Removable arms carry the outer suction pads of a glass lifter. Each plugs into a holder on the frame, and that holder is the part wanted.

Distances run outward along its centreline, which passes 42 mm beside the hub's axis:
- Two hub plates, 50.8 mm apart, grip it front and back out to about 80 mm. Nearer than 40 mm it would meet its neighbour.
- The arm is 41.3 mm square and reaches in to 150 mm. A 12 mm pin crosses it at 342 mm. Gloved hands must get it started easily from the front.
- An inner pad hangs from the back at 315 mm, on a block 25.4 mm wide.
- A 25.4 mm handrail crosses the front at about 320 mm, its centre 35.6 mm from the centreline.
- Worst load: 1.47 kN toward the glass, at 930 mm on the arm.
- Wet building sites. 600 a year.

The hub plates fix the outside at 50.8 mm, so I start from square tube with a 3.8 mm wall. Its 43.2 mm bore gives the arm 1.9 mm of play, enough for a coated tube on a dirty site. In S355, the section just outside the hub plates sees 1.47 kN x 0.85 m = 1.25 kN m on 9.6 cm³, or 130 MPa.

It is sawn from 44 to 362 mm. From 300 mm outward the front wall is milled away, leaving a trough in which the arm is laid and then pushed home. The load allows this: the arm's pad pulls toward the glass, so the arm bears on the back wall at the lip and on the closed front wall deep inside.

The trough's side walls are cut 2.5 mm lower, which makes the handrail's seat. A 13 mm cross hole takes the pin loosely.

The part in CadQuery (millimetres):

```python
"""Socket."""

import cadquery as cq

SOCKET = 50.8
SOCKET_MOUTH = 300
SOCKET_TO = 362
SOCKET_WALL = 3.8
SOCKET_R = 7
TROUGH_DROP = 2.5
SOCKET_FROM = 44
PIN_S = 342
PIN_HOLE = 13

BORE = SOCKET - 2 * SOCKET_WALL


def rounded_bar(w, h, r):
    return (
        cq.Workplane("YZ", origin=(SOCKET_FROM, 0, 0))
        .rect(w, h)
        .extrude(SOCKET_TO - SOCKET_FROM)
        .edges("|X")
        .fillet(r)
    )


tube = rounded_bar(SOCKET, SOCKET, SOCKET_R).cut(
    rounded_bar(BORE, BORE, SOCKET_R - SOCKET_WALL)
)

# Open the top wall from the mouth to the end, with rounded inner corners
trough = (
    cq.Workplane("XY", origin=(SOCKET_TO, 0, SOCKET / 2 - SOCKET_R))
    .rect(2 * (SOCKET_TO - SOCKET_MOUTH), BORE)
    .extrude(SOCKET_R)
    .edges("|Z")
    .fillet(5)
)

# Lower the rims beside the trough
rims = cq.Workplane("XY", origin=(SOCKET_MOUTH, 0, SOCKET / 2 - TROUGH_DROP)).box(
    SOCKET_TO, SOCKET, SOCKET_R, centered=(False, True, False)
)

# Cross hole for the pin
pin_hole = (
    cq.Workplane("XZ", origin=(PIN_S, 0, 0))
    .circle(PIN_HOLE / 2)
    .extrude(SOCKET, both=True)
)

result = tube.cut(trough).cut(rims).cut(pin_hole)
```
